The control of a milling spindle reads speed and angle from a toothed wheel on the shaft's tail. Distances run rearward from the rear face of the last shaft bearing.

- Shaft seat: 25.006 mm in diameter. A lock nut with its face at 14.5 mm clamps the wheel against the bearing's inner ring.
- That inner ring is 30.6 mm across. The outer ring stands still.
- Reading head: magnetic, for module 0.5 teeth at a gap of 0.2 mm, with its face 20.7 mm from the axis. It reads a full set of teeth from 1.5 to 5.5 mm and a single tooth, once a turn, from 5.5 to 9.5 mm.
- Balance is trimmed with M3 x 3 set screws, reached through a radial 6 mm hole at 12 mm.
- Speed: up to 25,000 rpm.
- Room: a fixed bore of 43 mm.
- Surroundings: closed and dry.
- Quantity: 300 a year.

The head sets the teeth. Its face at 20.7 mm less the 0.2 mm gap gives 41 mm across the tips, which at module 0.5 is 80 teeth.

I turn the wheel from 42CrMo4, which is magnetic, and hob it. At 25,000 rpm the tips run at 53.7 m/s, and a thin ring at that speed carries only 7,850 × 53.7² = 23 MPa.

- **Bore:** 25.01 mm, 0.004 mm over the seat. Turning scatters by about 0.01 mm, so I leave stock and grind the bore to suit the measured seat. More play would let the wheel sit off centre, which upsets both balance and gap.
- **Front hub:** 30.5 mm across and 1.5 mm long. It presses on the inner ring alone and holds the teeth clear of the fixed ring.
- **Reference mark:** over the rear 4 mm of the toothing, all teeth but one are milled away.
- **Rear collar:** 37 mm across, below the 38.75 mm tooth root, so the hob runs out freely. Six radial M3 holes at 12 mm offer a place for a trim screw every 60 degrees. The holes run through to the shaft, and a screw tightened against the seat would push the wheel off centre. So it stops 0.5 mm below the collar's surface, 2.5 mm short of the seat, and is set in thread locking compound, since it pulls outward with about 11 N at full speed.

The model, in CadQuery:

```python
"""Encoder wheel."""

from math import cos, pi, radians, sin, tan
import cadquery as cq

EDGE = 0.4  # chamfer on turned edges
FLOAT = 0.01  # bore over its nominal 25 mm


def around(count, start=0):
    return [start + k * 360 / count for k in range(count)]


REAR_BEARING_Z = 238
REAR_BEARING_BORE, REAR_BEARING_WIDTH = 25, 9
TAP_DEPTH = 10
TRIM_D = 3
SIDE_Z = 268
WHEEL_Z = REAR_BEARING_Z + 2 * REAR_BEARING_WIDTH
MODULE, TEETH, WHEEL_HUB, TEETH_END, WHEEL_L, WHEEL_COLLAR, TRIM_ANGLES = 0.5, 80, 1.5, 9.5, 14.5, 37, around(6)
INDEX_L, INDEX_CUTTER, INDEX_R, INDEX_ANGLE = 4, 3, 20.8, 5.5  # the track that keeps one tooth as the reference mark

hub_r, tip_r, collar_r = 30.5 / 2, MODULE * (TEETH + 2) / 2, WHEEL_COLLAR / 2
bore_r = (REAR_BEARING_BORE + FLOAT) / 2
wheel = (
    cq.Workplane("XZ")
    .polyline(
        [
            (hub_r - EDGE, 0),
            (hub_r, EDGE),
            (hub_r, WHEEL_HUB),
            (tip_r, WHEEL_HUB),
            (tip_r, TEETH_END),
            (collar_r, TEETH_END),
            (collar_r, WHEEL_L - EDGE),
            (collar_r - EDGE, WHEEL_L),
            (bore_r + EDGE, WHEEL_L),
            (bore_r, WHEEL_L - EDGE),
            (bore_r, EDGE),
            (bore_r + EDGE, 0),
        ]
    )
    .close()
    .revolve(360, (0, 0, 0), (0, 1, 0))
)

half, slope = pi * MODULE / 4, tan(radians(20))
flank = [(x, half + x * slope) for x in (-1.25 * MODULE, 1.25 * MODULE)]
gap = cq.Workplane("XY").polyline([(x, -y) for x, y in flank] + flank[::-1]).close().extrude(WHEEL_L).val()
gaps = (
    cq.Workplane("XY", origin=(0, 0, WHEEL_HUB))
    .polarArray(MODULE * TEETH / 2, 180 / TEETH, 360, TEETH)
    .eachpoint(lambda loc: gap.moved(loc))
)
wheel = wheel.cut(gaps)

c, s = cos(radians(INDEX_ANGLE)), sin(radians(INDEX_ANGLE))
cutter_r = INDEX_CUTTER / 2
inner, outer = INDEX_R - cutter_r, INDEX_R + cutter_r
end_x, end_y = INDEX_R * c + cutter_r * s, INDEX_R * s - cutter_r * c
track = (
    cq.Workplane("XY", origin=(0, 0, TEETH_END))
    .moveTo(outer * c, outer * s)
    .threePointArc((-outer, 0), (outer * c, -outer * s))
    .threePointArc((end_x, -end_y), (inner * c, -inner * s))
    .threePointArc((-inner, 0), (inner * c, inner * s))
    .threePointArc((end_x, end_y), (outer * c, outer * s))
    .close()
    .extrude(-INDEX_L)
)
wheel = wheel.cut(track)

trim = (
    cq.Workplane("YZ", origin=(WHEEL_COLLAR / 2, 0, SIDE_Z - WHEEL_Z))
    .circle(TRIM_D / 2)
    .extrude(-TAP_DEPTH)
)
for angle in TRIM_ANGLES:
    wheel = wheel.cut(trim.rotate((0, 0, 0), (0, 0, 1), angle))

result = wheel
```
